A battery strap on a drone closes by hook and loop, and this is the loop half. It is sewn on the outer face of 20 mm webbing.

Take the battery's middle as zero, measured across its top. The strap's buckle ends at 18.5 mm on one side. From there the webbing runs flat across the top to 31.4 mm on the other side, turns down over an edge with an outer radius of 4.5 mm, and follows the battery's side for 73 mm.

The webbing comes up that side, passes through the buckle and folds back over itself, with the hook tab sewn under its free end. The hook tab starts at 17.5 mm, 1 mm clear of the buckle, follows the same path and ends 41 mm down the side. It must still find loops along its whole length when a crew pulls the strap a little tighter. The strap carries 70 N in a hard landing. Dust and daily opening; 1,200 a year.

The tape has to cover everything the hook tab can reach. It starts with the tab, 1 mm clear of the buckle, runs 48.9 mm across the top, turns the corner and goes 60 mm down the side. That is 19 mm past the tab's end, and it stops 13 mm before the end of the battery's straight side. Each millimetre of webbing pulled through the buckle moves the tab 1 mm onward and the tape 1 mm back toward the buckle, so the 19 mm covers a pull of 9.5 mm. After the first millimetre the tape's start runs in under the buckle's bar, which makes the pull stiffer.

Width is 20 mm, the same as the webbing, so no bare edge is left beside the hooks. The tab grips over about 99 mm. Even if it took the whole 70 N, the shear would be 70 / (99 x 20) = 0.035 N/mm², a light load that leaves some reserve for dusty or worn loops.

It is 1 mm woven loop tape, soft enough to follow the 4.5 mm corner. Its length along the middle is about 117 mm. It is simply cut to length and sewn along the strap.

CAD program (build123d, mm):

```python
"""Loop tape, drawn upside down: x = 0 is its end at the buckle, and the run down the battery's side points to +z. The loops are on the outside of the bend."""

from build123d import *

CELL_D = 21.25
CELL_PITCH = 22.5
ROWS = 3
HOLDER_WALL = 1.1
CELL_PLAY = 0.2
WRAP_T = 0.4
WRAP_EDGE = 3.5
HOLDER_D = CELL_D + CELL_PLAY + 2 * HOLDER_WALL
PACK_W = (ROWS - 1) * CELL_PITCH + HOLDER_D + 2 * WRAP_T + 0.4
STRAP_W = 20
STRAP_T = 1
RING_Y = 24
RING_SPAN = 9
RING_WIRE = 2
FASTENER_T = 1
LOOP_TAPE_DROP = 60


def band(run, thickness):
    """The edge view of webbing that starts at the origin along +x, lying on y = 0. run: (straight, then a bend's angle, its inside radius); a positive angle bends up."""
    at, way, sides = Vector(0, 0), 0, ([], [])
    step = lambda length, angle: Vector(length, 0).rotate(Axis.Z, angle)
    for straight, angle, radius in run:
        for side, lift in zip(sides, (0, thickness)):
            side.append([at + step(lift, way + 90), at + step(lift, way + 90) + step(straight, way)])
        at += step(straight, way)
        if angle:
            centre = at + step(radius + thickness if angle > 0 else -radius, way + 90)
            for side in sides:
                side.append([centre + (side[-1][-1] - centre).rotate(Axis.Z, angle * k / 2) for k in range(3)])
            at, way = sides[0][-1][-1], way + angle
    with BuildSketch() as edge:
        with BuildLine():
            for points in sides[0] + sides[1] + [[sides[0][0][0], sides[1][0][0]], [sides[0][-1][-1], sides[1][-1][-1]]]:
                Line(*points) if len(points) == 2 else ThreePointArc(*points)
        make_face()
    return edge.sketch


TOP_FLAT, RING_BARS = PACK_W / 2 - WRAP_EDGE, (RING_Y - RING_SPAN / 2, RING_Y + RING_SPAN / 2)
FASTENER_START = RING_BARS[0] - RING_WIRE
LOOP_TAPE_RUN = [(FASTENER_START + TOP_FLAT, 90, WRAP_EDGE + STRAP_T), (LOOP_TAPE_DROP, 0, 0)]
run = LOOP_TAPE_RUN
thickness = FASTENER_T

with BuildPart() as web:
    extrude(Plane.XZ * band(run, thickness), STRAP_W / 2, both=True)

result = web.part
```
